A drinking tube's cap fits PCO 1881 bottle necks. This piece lets the same cap go on bottles with a wider neck.

- Below, it screws on a 30/25 neck: 30.3 mm over the crest, three starts, lead 9 mm, right-hand, bore 25 mm.
- That neck's rim seals on a silicone ring 31 mm across, 23 mm inside and 2 mm thick, squeezed 0.3 mm. The ring must stay in the piece when it is unscrewed.
- Above, it offers the cap a PCO 1881 neck: crest 27.4 mm, root 24.94 mm, pitch 2.7 mm, one start, right-hand, bore 21.74 mm at the rim. The cap, 33.5 mm across, swallows 9.8 mm of it.
- A 5.5 mm tube passes through the middle.
- It carries a pull of 50 N and 0.2 bar, and is tightened with wet hands.
- Outdoors, 0 to 50 °C, cold drinks.
- 100,000 a year, from moulds that can't unscrew or collapse a core.

The inner thread decides the material. It has to be pulled off a solid core, so I mould the piece in PP and let the ribs grip the bottle's thread by only 0.75 mm a side. Pulling the 28.8 mm rib crests over a 30.4 mm core stretches the wall by about 6%. Three ribs of 220° each share the load.

The bore opens toward the mouth at 1°, which leaves 0.12 mm of play at the roof and more below. The 31 mm gasket is a little larger than the bore there, so it stays in against the 2 mm roof.

The upper neck stands 12 mm high. The cap takes 9.8 mm of it, so 2.2 mm stays open between cap and shoulder and the gasket, not the skirt, stops the cap. Two side slides form its outer thread.

The body is 37 mm across, wider than the cap, for grip. Its four finger flutes are deepest at the top and run out toward the foot, so they draw along the pull.

CAD program (CadQuery, mm):

```python
"""Adapter."""

from math import radians, tan
import cadquery as cq

DRAFT = 0.6
NECK_CREST_D, NECK_ROOT_D, NECK_BORE, NECK_PITCH, NECK_TURN = 27.4, 24.94, 21.74, 2.7, 650
NECK_H, NECK_FOOT_H, NECK_THREAD_Z, NECK_THREAD_START = 12, 2, 19.4, 35
WIDE_CREST_D, WIDE_LEAD, WIDE_STARTS, WIDE_TURN, WIDE_THREAD_Z, WIDE_THREAD_START = 30.3, 9, 3, 220, 3, 15
THREAD_PLAY, THREAD_DRAFT = 0.12, 1  # the play at the roof, which the draft opens toward the mouth
THREAD_ROOT_W = 1.8
THREAD_CREST_W = 0.9
WIDE_GRIP = 0.75
ADAPTER_D, ADAPTER_TOP_D, ADAPTER_H, ADAPTER_FLUTES, ADAPTER_FLUTE_DEPTH, ADAPTER_FLUTE_AT = 37, 36, 14.5, 4, 1.2, 10
FLUTE_R = 30
ADAPTER_CORNER = 1
ADAPTER_ROOF = 2


def lean(height, angle=DRAFT):
    return height * tan(radians(angle))


def turned(outline):
    """Revolves an outline of (diameter, height) about the z axis."""
    return (
        cq.Workplane("XZ")
        .polyline([(d / 2, z) for d, z in outline])
        .close()
        .revolve(360, (0, 0, 0), (0, 1, 0))
    )


def thread(root_d, crest_d, lead, turn, z, start):
    """One right-hand rib, rooted a little inside its wall, from the height z and the angle start."""
    sunk, shoulder = (root_d + 0.6, crest_d + 0.2) if root_d > crest_d else (root_d - 0.4, crest_d - 0.2)
    helix = cq.Wire.makeHelix(lead, lead * turn / 360, root_d / 2)
    return (
        cq.Workplane("XZ")
        .moveTo(shoulder / 2, -THREAD_CREST_W / 2)
        .lineTo(sunk / 2, -THREAD_ROOT_W / 2)
        .lineTo(sunk / 2, THREAD_ROOT_W / 2)
        .lineTo(shoulder / 2, THREAD_CREST_W / 2)
        .threePointArc((crest_d / 2, 0), (shoulder / 2, -THREAD_CREST_W / 2))
        .close()
        .sweep(helix, isFrenet=True)
        .rotate((0, 0, 0), (0, 0, 1), start)
        .translate((0, 0, z))
    )


def flutes(foot_d, top_d, height, count, depth, start):
    """Finger scallops, deepest at the top, that run out above the foot."""
    cone = cq.Solid.makeCone(FLUTE_R, FLUTE_R + (foot_d - top_d) / 2 + depth, height)
    return (
        cq.Workplane("XY")
        .polarArray(foot_d / 2 + FLUTE_R + 0.15, start, 360, count)
        .eachpoint(lambda loc: cone.moved(loc))
    )


bore, under, top = WIDE_CREST_D + THREAD_PLAY, ADAPTER_H - ADAPTER_ROOF, ADAPTER_H + NECK_H

adapter = (
    turned([(0, 0), (ADAPTER_D, 0), (ADAPTER_TOP_D, ADAPTER_H), (0, ADAPTER_H)])
    .edges("%CIRCLE")
    .fillet(ADAPTER_CORNER)
    .cut(flutes(ADAPTER_D, ADAPTER_TOP_D, ADAPTER_H + 1, ADAPTER_FLUTES, ADAPTER_FLUTE_DEPTH, ADAPTER_FLUTE_AT))
)

neck = turned([(0, ADAPTER_H), (NECK_CREST_D + 0.2, ADAPTER_H), (NECK_CREST_D + 0.1, ADAPTER_H + NECK_FOOT_H),
               (NECK_ROOT_D, ADAPTER_H + NECK_FOOT_H + 0.3), (NECK_ROOT_D, top - 0.3), (NECK_ROOT_D - 0.6, top), (0, top)])
hollow = turned([(0, 0), (bore + 1.4, 0), (bore + 2 * lean(under, THREAD_DRAFT), 0.6), (bore, under),
                 (NECK_BORE + 2 * lean(top - under), under), (NECK_BORE, top), (0, top)])
adapter = adapter.union(neck).cut(hollow)

adapter = adapter.union(thread(NECK_ROOT_D, NECK_CREST_D, NECK_PITCH, NECK_TURN, NECK_THREAD_Z, NECK_THREAD_START))
for start in range(WIDE_STARTS):
    adapter = adapter.union(
        thread(bore, WIDE_CREST_D - 2 * WIDE_GRIP, WIDE_LEAD, WIDE_TURN, WIDE_THREAD_Z, WIDE_THREAD_START + start * 360 / WIDE_STARTS)
    )

result = adapter
```
